On each side of the robot's front deck, crews want to pin down accessories with the 8 mm lock pins they already carry. These are ball lock pins with a grip of 34 mm. A lug is welded there; what's missing is the outer support for the pin.

The datum is on the deck's surface, midway between two M5 tapped holes that lie 12 mm fore and 12 mm aft of it. The deck is 10 mm thick and ends 20 mm outboard. The lug is 12 mm thick, and its outer face is 16 mm inboard. Its hole is 8.2 mm, 16 mm above the deck, and runs across the robot. The pin passes through your part first and then into the lug.

Allow for 500 N on the pin in any direction. Nothing may stick up that could catch a cable. It should be replaceable when battered. We build 80 a year.

The pin needs a straight guide that lines up with the lug, so this is a plain block with a cross hole. It is milled from 6061-T6 in two set-ups, and the cross hole is drilled in a jig.

It is 11 mm wide, centred on its screws. The 8.2 mm hole lies 16 mm up, like the lug's, and leaves 8 mm of metal above it in a height of 28 mm.

The pins that crews carry set this width. A block of 30 mm would fill the room from 1 mm off the lug to 5 mm inside the deck's edge. But block, gap and lug would then take up 30 + 1 + 12 = 43 mm, 9 mm more than the pins grip, so the balls would stay inside the lug's hole and not lock. The accessory's eye would have no room in the 1 mm gap either. With 11 mm, it is 5.5 + 16 + 12 = 33.5 mm from the block's outer face to the lug's inner face, so the balls come out behind the lug and lock. The gap is 16 - 5.5 = 10.5 mm and takes an eye of up to 10 mm, with the pin guided and held on both sides of it. The counterbores are 9 mm wide for the 8.5 mm heads, which leaves walls of 1 mm beside them. A push of 500 N outboard, 16 mm up, pulls each screw with 500 x 16 / 5.5 / 2 = 730 N, which an M5 bears with ease.

Two M5 screws hold it from above, so a battered block comes off without grinding. They pass 12 mm either side of the pin, with 5 mm of metal between the holes. Their heads sink into counterbores 6 mm deep and lie below the top, where no cable can catch. A length of 44 mm encloses them, and the upright edges are rounded by 2 mm.

The part in CadQuery (millimetres):

```python
"""Deck block."""

import cadquery as cq

CLEAR = {3: 3.4, 4: 4.5, 5: 5.5, 6: 6.6, 8: 9, 10: 11}
CAP_HEAD = {3: (5.5, 2.5), 4: (7, 3), 5: (8.5, 4), 6: (10, 5), 8: (13, 6), 10: (16, 8)}  # diameter, key
DECK_BLOCK_SCREWS = [(-12, 0), (12, 0)]
DECK_PIN_D = 8.2
DECK_PIN_Z = 16

block = (
    cq.Workplane("XY")
    .box(44, 11, 28, centered=(True, True, False))  # so narrow that a pin with a grip of 34 mm locks behind the lug
    .edges("|Z")
    .fillet(2)
    .faces(">Z")
    .workplane(origin=(0, 0, 0))
    .pushPoints(DECK_BLOCK_SCREWS)
    .cboreHole(CLEAR[5], CAP_HEAD[5][0] + 0.5, 28 - 22)  # leaves walls of 1 mm in the narrow block
    .faces("<Y")
    .workplane(origin=(0, 0, DECK_PIN_Z))
    .hole(DECK_PIN_D)  # for an accessory's lock pin
)

result = block
```
